Inside a fountain pen's cap, one liner must hold the thread, stop the cap and keep the nib from drying. Zero is the cap's open end.

- Brass seats: bore 10.8 mm up to 12.7 mm; space 12.5 mm across to 14.5 mm; tube bore 10.3 mm to 45 mm; then a blind 9.35 mm hole to 54.2 mm.
- Closed, the barrel fills the first 4 mm. Its right-hand thread follows to 9.4 mm: two starts, lead 2.4 mm, 9.7 mm crests, 9 mm roots.
- The grip, 8.8 mm across, ends at 35 mm in a lip rounded 0.4 mm. The cap stops and seals there.
- The nib unit's rim is 7.57 mm across; the nib stays within 3.6 mm of the axis and ends at 51.5 mm.
- The cap is tightened to 0.5 Nm, also on the tail, where the thread pulls the liner outward.
- Constant ink; 200 a year.

Acetal resists ink, runs smoothly on a brass thread and gives a little at a seal. Turned from rod, it needs no mould.

It runs from 4.2 to 54 mm. A 0.6 mm funnel leads into a 9.2 mm bore that guides the grip, with 9.9 mm thread grooves at its front. A 45 degree cone then meets the lip and narrows to an 8.2 mm chamber, closed 1.2 mm beyond the nib.

Tightening pulls with 0.5/(0.2 x 0.0097) = 260 N. Between thread and cone, 18 mm² carries it at 14 MPa.

Glue hardly holds on acetal, so spigot and body are 0.08 mm oversize for pressing. A 12.2 mm collar behind the brass bore takes the outward pull at the tail. The body has a knurl call-out beside the chamber, since a press fit in plastic relaxes. The nose slims to 9.2 mm to enter the blind hole.

CAD program (FreeCAD, mm):

```python
"""Insert. Its spigot is pressed into the band up to the collar, and its body, knurled beside the chamber, into the cap tube. Here z = 0 is the insert's open end, 4.2 mm inside the cap's open end."""

import FreeCAD as App
import Part
from FreeCAD import Vector
from math import radians, sqrt, tan

EDGE = 0.1  # broken edges
LEAD_IN = 0.2  # chamfer on what is pressed in
PLASTIC_PRESS = 0.08
CAP_TUBE_BORE = 10.3
BAND_L = 12.7
BAND_BORE = 10.8
INSERT_L, INSERT_SPIGOT_L, INSERT_COLLAR_D, INSERT_COLLAR_L, INSERT_FUNNEL = 49.8, 8.5, 12.2, 1.5, 0.6
INSERT_THREAD_L, INSERT_NOSE_D, INSERT_NOSE_L, CHAMBER_D, CHAMBER_L = 6, 9.2, 9.5, 8.2, 48.5
THREAD_D, THREAD_ROOT, PITCH, GROOVE_TIP, THREAD_ANGLE = 9.7, 9, 1.2, 0.4, 60
STARTS = 2
LEAD = PITCH * STARTS
THREAD_PLAY = 0.2  # on the diameter; pressing the insert into the band takes 0.07 of it
INSERT_BORE = THREAD_ROOT + THREAD_PLAY
FLANK_SHIFT = THREAD_PLAY / 2 * tan(radians(THREAD_ANGLE / 2))  # the play along the axis that a tight cap takes up
COUPLER_END = 10.5
GRIP_L = 24.5
GRIP_D = 8.8
GRIP_R = 0.4
INSERT_AT = BAND_L - INSERT_SPIGOT_L
INSERT_PHASE = PITCH / 2 + FLANK_SHIFT - INSERT_AT
LIP_X = -COUPLER_END - GRIP_L
SEAT_AT = -LIP_X - INSERT_AT - (INSERT_BORE - GRIP_D) / 2 - GRIP_R * (2 - sqrt(2))  # in the insert; a 45 degree cone touches the lip's radius


def xz_polygon(points):
    """Closed wire through (x, z) points in the XZ plane."""
    return Part.makePolygon([Vector(x, 0, z) for x, z in points + points[:1]])


def thread_grooves(floor_d, mouth_d, start, end, phase=0):
    """Single turns of the cap thread's groove, covering start to end; the last run out beyond it, here to about z = 8.5; one passes z = phase on the +x side."""
    half = GROOVE_TIP / 2
    flare = half + abs(mouth_d - floor_d) / 2 * tan(radians(THREAD_ANGLE / 2))
    path = Part.Wire(Part.makeHelix(LEAD, LEAD, floor_d / 2))
    profile = xz_polygon([(floor_d / 2, -half), (mouth_d / 2, -flare), (mouth_d / 2, flare), (floor_d / 2, half)])
    turn = path.makePipeShell([profile], True, True)
    first, last = (int((z - phase) // PITCH) for z in (start, end))
    return [turn.translated(Vector(0, 0, phase + k * PITCH)) for k in range(first - STARTS, last + 2)]


threaded = True

spigot, collar, body, nose = (BAND_BORE + PLASTIC_PRESS) / 2, INSERT_COLLAR_D / 2, (CAP_TUBE_BORE + PLASTIC_PRESS) / 2, INSERT_NOSE_D / 2
bore, chamber, body_at, nose_at = INSERT_BORE / 2, CHAMBER_D / 2, INSERT_SPIGOT_L + INSERT_COLLAR_L, INSERT_L - INSERT_NOSE_L
outline = xz_polygon(
    [(bore + INSERT_FUNNEL, 0), (spigot - EDGE, 0), (spigot, LEAD_IN), (spigot, INSERT_SPIGOT_L), (collar, INSERT_SPIGOT_L),
     (collar, body_at), (body, body_at), (body, nose_at - 1), (nose, nose_at), (nose, INSERT_L), (0, INSERT_L),
     (0, CHAMBER_L), (chamber, CHAMBER_L), (chamber, SEAT_AT + bore - chamber), (bore, SEAT_AT), (bore, INSERT_FUNNEL)])
solid = Part.Face(outline).revolve(Vector(0, 0, 0), Vector(0, 0, 1), 360)
if threaded:
    for groove in thread_grooves(THREAD_D + THREAD_PLAY, THREAD_ROOT, 0, INSERT_THREAD_L, INSERT_PHASE):
        solid = solid.cut(groove).removeSplitter()

result = solid
Part.show(result)
```
